- In a feeding robot's metering unit, this guides pellets along a turning auger from the trough to a down-spout, and holds the spout up.
- It fits between two upright stainless plates whose facing sides are 113 apart. Their holes are cut to match its bore.
- The auger's flight is 50 in diameter and shares its axis; it stops 30 short of the spout end.
- All joints are permanent and must be feed-tight. Allow for some misalignment of auger and housing.
- Load: the portion bin may knock the spout sideways with 135 N, up to 183 from the trough end.
- Pellets are 8 thick; feed dust and damp.
- Quantity: 10 a year.

Stock tube of 60 × 2 mm in 304 does this with one operation: saw it to 113 mm. Rolling and seaming a sheet would leave a weld bead in the auger's way.

The 56 mm bore gives the flight 3 mm all round. A whole 8 mm pellet can't slip into that gap, and the auger still turns freely if the welded unit comes out slightly crooked.

The tube is also the spout's only support. A knock of 135 N at 183 mm makes 25 Nm. The tube's section modulus is about 5,100 mm³, so the stress is only 5 MPa. The 2 mm wall is there for welding to the plates, not for strength. Stainless steel needs no coating inside, and the tube is passivated with the finished unit.

The model, in build123d:

```python
"""Outlet tube, drawn standing up: z runs along the auger's axis, from the spout end at 0 to the trough end."""

from build123d import *

HOPPER_Y = 690
THROAT = (70, 40)
METER_BORE = 56
METER_T = 2
METER_Y0 = HOPPER_Y - THROAT[1]
SPOUT_Y = (469, 533)
ADD = Mode.ADD
CUT = Mode.SUBTRACT
CENTRE = [(0, 0)]


def across(axis, at):
    """The sketch plane square to an axis: (y, z) across X, (x, z) across Y, (x, y) across Z."""
    return {"X": Plane.YZ.offset(at), "Y": Plane.XZ.offset(-at), "Z": Plane.XY.offset(at)}[axis]


def point(axis, spot, at):
    return across(axis, at).from_local_coords(tuple(spot))


def push(sketch, axis, span, mode=ADD):
    extrude(sketch.sketch, amount=span[1] - span[0], dir=point(axis, (0, 0), 1), mode=mode)


def rod(d, span, spots=CENTRE, axis="Z", mode=ADD):
    with BuildSketch(across(axis, span[0])) as sketch, Locations(*spots):
        Circle(d / 2)
    push(sketch, axis, span, mode)


def holes(d, span, spots=CENTRE, axis="Z"):
    rod(d, span, spots, axis, CUT)


OUTLET_Y = SPOUT_Y[1] + METER_T
OUTLET_LENGTH = METER_Y0 - METER_T - OUTLET_Y

with BuildPart() as outlet:
    rod(METER_BORE + 2 * METER_T, (0, OUTLET_LENGTH))
    holes(METER_BORE, (0, OUTLET_LENGTH))

result = outlet.part
```
